- Carries a home switch at the end of a slider's travel, and stops the slider.
- Datum: midway between the switch's two holes, on its seat; x along the travel toward the stop side, y forward, z up.
- Switch: holes at y ±4.75, 6.4 thick, 2.2 x 13 screws.
- Slider: its flat face must stop at x = -23. The face covers y from 0 forward and z from -2 down to -29. A flag at z = 0 and above runs 15 ahead of it.
- Support: a 6 mm acrylic wall, faces at y -10 and -4, top edge at z = -8, with holes for 2.9 screws at x 17 and 33, z -18.
- In front, a 16 mm pulley turns about y 18, z -5, from x = 25.5 outward. A bearing holder begins at x = 44.
- Push on the stop: 60 N.
- 300 a year.

Switch and stop belong in one piece, since their distance decides whether the switch trips before the slider hits. This one is a straight bar, printed in ABS standing on its far end. The slider's push then presses the layers together.

The bar is 66 mm long, from the stop face at x = -23 to 1 mm short of the bearing holder. A step at the top hooks over the wall's upper edge and sets the height; two screws from behind hold it. Below the hook the bar is 13 mm thick. Its front lies at y = 9, 1 mm clear of the pulley.

The slider meets the end face over about 9 x 24 mm, so 60 N gives 0.3 MPa. The first 16 mm of the top is lowered by 1.5 mm, or the flag would rub on it. The switch's pilot holes are 7.6 mm deep for 6.6 mm of screw.

The part in FreeCAD (millimetres):

```python
"""Switch bracket. Hooks over the rear wall and stops the rear slider; from the middle between the switch's holes."""

import FreeCAD as App
import Part
from FreeCAD import Vector

PANEL = 6
REAR_FACE = -196
REAR_TOP = 418
X_RANGE = (-41, 238)
HEAD_X, Y_ROD_OFF = -87, -40
Y_ROD_X = HEAD_X + Y_ROD_OFF
SLIDER_HALF = 15
X_SLIDER_MID = 8  # from the Y rod
X_SLIDER = (X_SLIDER_MID - SLIDER_HALF, X_SLIDER_MID + SLIDER_HALF)
X_SWITCH = (157, -186, 426)
X_BRACKET_SCREWS = ((174, 408), (190, 408))
PILOT = {2.2: 1.7, 2.9: 2.3}  # for thread-forming screws
Y = Vector(0, 1, 0)
Z = Vector(0, 0, 1)
SIDES = (-1, 1)


def bore(d, at, way, length):
    return Part.makeCylinder(d / 2, length, Vector(*at), way)


SWITCH_HOLE = 4.75

wall, stop = REAR_FACE + PANEL - X_SWITCH[1], Y_ROD_X + X_RANGE[1] + X_SLIDER[1] - X_SWITCH[0]
outline = [(wall - PANEL, 0), (9, 0), (9, -26), (wall, -26), (wall, REAR_TOP - X_SWITCH[2]), (wall - PANEL, REAR_TOP - X_SWITCH[2])]
profile = Part.makePolygon([Vector(stop, y, z) for y, z in outline + outline[:1]])
bracket = Part.Face(profile).extrude(Vector(200 - X_SWITCH[0] - stop, 0, 0))

cuts = [Part.makeBox(-7 - stop, 9 - (wall - PANEL), 1.5, Vector(stop, wall - PANEL, -1.5))]
for k in SIDES:
    cuts.append(bore(PILOT[2.2], (0, k * SWITCH_HOLE, 0), -Z, 7.6))
for x, z in X_BRACKET_SCREWS:
    cuts.append(bore(PILOT[2.9], (x - X_SWITCH[0], wall, z - X_SWITCH[2]), Y, 9))

result = bracket.cut(cuts).removeSplitter()
Part.show(result)
```
